- Eight of these a year hang one robot's bumper ring on its frame; the ring must come off within five minutes.
- Datum: an M5 stud that stands 14 mm out of a level plate.
- The bumper's board, 19 mm plywood, has its inner face 15.9 mm outboard of the stud. It reaches from 53 mm below the plate to 74 mm above it.
- All eight studs engage at once, from above.
- Inboard, a deck's edge limits the room to 26 mm from the board.
- Load: students lift the 49 kg robot by its bumper, 60 N upward on each. Shoves from other robots come on top.

One leg has to lie on the plate and the other against the board, so the part is a 30 mm slice of 50.8 × 25.4 × 4.8 mm aluminium angle, sawn and drilled in a jig. The short leg stays inside the 26 mm limit. The long one stands up the board and spreads its two screws, 18 and 42 mm above the plate.

The stud's hole is 6.6 mm for an M5 thread. That play of 0.8 mm all round lets eight hangers on a wooden ring drop over eight studs together. A nut from above holds each one, on an M5 washer 10 mm across and 1 mm thick. On the bare leg the nut, 8 mm across flats, would bear on a rim only 0.7 mm wide, and on nothing at one side when the stud stands against the hole's edge; the washer still overlaps the leg by 0.7 mm there. Leg and washer take 5.8 mm of the stud's 14 mm, which leaves 8.2 mm for the nut.

When the robot is lifted, the nut pulls 11.1 mm from the upright leg: 60 × 11.1 = 670 N mm on a section modulus of 115 mm³, or 6 MPa. The rest of the 4.8 mm is reserve for shoves. Powder coat covers it.

CAD program (OpenSCAD, mm):

```openscad
// Bumper hanger. Its X leg drops over the stud and lies on the plate, its Y leg stands up the board.
//
// The origin is the heel at mid-length, level with the plate's top and on the board's inner face; X points inboard, Y up, and the stud is at x = 15.9.

$fn = 96;

TUBE_W = 25.4;  // 2 x 1 inch tube
TUBE_H = 50.8;
MEDIUM = 4.8;
ANGLE = 25.4;  // short leg of the 2 x 1 x 3/16 inch angle; the long one is TUBE_H
M5_HOLE = 5.5;
M6_HOLE = 6.6;
HALF = 304.8;
RAIL_AT = HALF - TUBE_W / 2;
BUMPER_IN = 308;
HANGER_L = 30;
HANGER_HOLES = [18, 42];
eps = 0.01;

module angle_section(leg, wall, rise) {
    polygon([[0, 0], [leg, 0], [leg, wall], [wall, wall], [wall, rise], [0, rise]]);
}

// A hole up through a wall that stands on z = 0.
module hole(d, wall) {
    translate([0, 0, -eps])
        cylinder(d = d, h = wall + 2 * eps);
}

difference() {
    linear_extrude(HANGER_L, center = true)
        angle_section(ANGLE, MEDIUM, TUBE_H);

    // wide for the M5 stud; the nut sits on an M5 washer
    translate([BUMPER_IN - RAIL_AT, 0, 0])
        rotate([-90, 0, 0])
            hole(M6_HOLE, MEDIUM);

    for (y = HANGER_HOLES)
        translate([0, y, 0])
            rotate([0, 90, 0])
                hole(M5_HOLE, MEDIUM);
}
```
